One seat is to serve two toy limbs, an ear and a tail. It closes either hollow limb and holds the steel or magnet by which the limb sticks to a figure.

Datum: middle of the seat, z inward.
- Both limbs have a round rim, 26 mm across with a 2 mm wall, at z = 1.5. The ear also has a rib at +y, 1 mm wide and 1 mm proud inside, that must fix the angle.
- The ear's insert is a steel roller, 7 mm in diameter and 7 long, on end. The tail's is a 7 mm ball magnet that must turn. Either should lie about 1 mm from the outside.
- In the ear a liner blade, 1.6 thick, shuts the insert in at z = 8.2; its tabs at y = -4.65 and +4.65 reach 1.6 and 4.1 lower. In the tail a wall does so at z = 8.4.
- 110 N presses, 850 mm drops, washing.
- Four per kit, 20,000 a year.

A roller needs a flat floor and a ball can live with one, so the insert's hole ends flat, with 1.0 mm of plastic left under it. The hole is 7.4 mm across, which lets the ball turn and the roller drop in.

The boss round it is 9.6 mm across and 8.05 mm high, just short of whatever shuts it. Two slots of unequal depth take the liner's tabs, so an ear's liner seats one way only. In a tail they stay empty.

The rest suits both rims. A spigot 1.5 mm high fits inside with 0.15 mm play, and a notch 1.3 mm wide takes the ear's rib. A ring 0.3 mm high on the weld face melts into the wall and seals it.

It is moulded in ABS in a plain two-part mould, parted where the edge rounding ends at z = 1.5. The seat itself is then one flat face without a joint.

The part in CadQuery (millimetres):

```python
"""Ear lid. The seat of an ear or a tail. The flat floor of its boss takes the ear's keeper or the tail's ball."""

import math
import cadquery as cq

EDGE_R = 1.5
DRAFT = 0.6                                   # degrees
WALL = 1.7                                    # the seat's floor: 21 MPa under a thumb's 110 N
LIMB_WALL = 2.0                               # ears and tails
RIB = 1.0
ROOT_R = 0.4
PLAY, LEAD_IN = 0.15, 0.3                     # on each side, between the pieces of one module
SPIGOT_H, SPIGOT_W = 1.5, 1.2                 # locates a lid
SPIGOT_LEAN = 3
DIRECTOR_W = 0.6
DIRECTOR_H = 0.3
OVERRUN = 1.0                                 # how far a feature runs on into its neighbour
SMALL_BALL = 7.0                              # the tail's ball magnet, N52
SKIN, FLAT_SKIN = 0.8, 1.0                    # the first only helps to set the boss's height; the second is the plastic under its hole
BALL_PLAY = 0.4                               # lets a ball turn its poles to any neighbour
BOSS_WALL = 1.1
SMALL_POCKET = SMALL_BALL + BALL_PLAY
BLADE_T, SLOT_LEAD = 1.6, 5                   # a liner's blade, and the flare of its slots in degrees
TAB_LENGTHS = (1.6, 4.1)
EAR_ROOT, EAR_L = 26.0, 31.5
EAR_ARC = (EAR_L ** 2 + (EAR_ROOT / 2) ** 2) / EAR_ROOT


def director(x, y, height):
    """The section of an energy director that stands on (x, y)."""
    return (x - DIRECTOR_W / 2, y), (x + DIRECTOR_W / 2, y), (x, y + height)


def flared_slot(y, z, width, depth, height):
    """The room of a slot that widens upwards on all sides from its floor, centred on (0, y, z)."""
    flare = 2 * height * math.tan(math.radians(SLOT_LEAD))
    return (
        cq.Workplane("XY", origin=(0, y, z))
        .rect(width, depth)
        .workplane(offset=height)
        .rect(width + flare, depth + flare)
        .loft(ruled=True)
    )


# the foot of the ear, up to the seam where the rounded edge ends
edge_x = EAR_ROOT / 2 - EAR_ARC + math.sqrt((EAR_ARC - EDGE_R) ** 2 - EDGE_R ** 2)
foot = (
    cq.Workplane("XZ")
    .lineTo(edge_x, 0)
    .threePointArc(
        (edge_x + EDGE_R * math.sqrt(0.5), EDGE_R * (1 - math.sqrt(0.5))),
        (edge_x + EDGE_R, EDGE_R),
    )
    .lineTo(0, EDGE_R)
    .close()
    .revolve(360, (0, 0, 0), (0, 1, 0))
)

r = EAR_ROOT / 2 - LIMB_WALL - PLAY
inner = r - SPIGOT_W - PLAY
lean = math.tan(math.radians(SPIGOT_LEAN))
spigot = (
    cq.Workplane("XZ")
    .polyline([
        (0, 0),
        (r - SPIGOT_W / 2, 0),
        (r - SPIGOT_W / 2, EDGE_R),
        (r, EDGE_R),
        (r - SPIGOT_H * lean, EDGE_R + SPIGOT_H),
        (inner + SPIGOT_H * lean, EDGE_R + SPIGOT_H),
        (inner + (WALL - EDGE_R) * lean, WALL),
        (0, WALL),
    ])
    .close()
    .revolve(360, (0, 0, 0), (0, 1, 0))
    .faces(">Z")
    .edges(cq.selectors.RadiusNthSelector(-1))
    .chamfer(LEAD_IN)
    # notch for the shell's key
    .cut(flared_slot(r, EDGE_R, RIB + 2 * PLAY, 4 * SPIGOT_W, 2 * SPIGOT_H))
)

ridge = (
    cq.Workplane("XZ")
    .polyline(director((EAR_ROOT - LIMB_WALL) / 2, EDGE_R, DIRECTOR_H))
    .close()
    .revolve(360, (0, 0, 0), (0, 1, 0))
)

# the boss of the ball, with a slot for each tab of a liner
boss_r = SMALL_POCKET / 2 + BOSS_WALL
stop = SKIN + SMALL_POCKET                    # the height of the ear's liner blade, which shuts the boss
boss_h = stop - PLAY - WALL
boss = (
    cq.Workplane("XY", origin=(0, 0, WALL))
    .circle(boss_r + boss_h * math.tan(math.radians(DRAFT)))
    .extrude(boss_h, taper=DRAFT)
)
reach = boss_r + OVERRUN
lid = (
    foot.union(spigot)
    .union(ridge)
    .union(boss)
    .edges(cq.selectors.BoxSelector(
        (-reach, -reach, WALL - PLAY), (reach, reach, WALL + PLAY), boundingbox=True
    ))
    .fillet(ROOT_R)
)
for side, length in zip((-1, 1), TAB_LENGTHS):
    lid = lid.cut(flared_slot(side * boss_r, stop - length, BLADE_T + 2 * PLAY, 4 * BOSS_WALL, length))

pocket = (
    cq.Workplane("XY", origin=(0, 0, FLAT_SKIN))
    .circle(SMALL_POCKET / 2)
    .extrude(stop, taper=-DRAFT)
    .faces("<Z")
    .edges()
    .fillet(ROOT_R)
)

result = lid.cut(pocket)
```
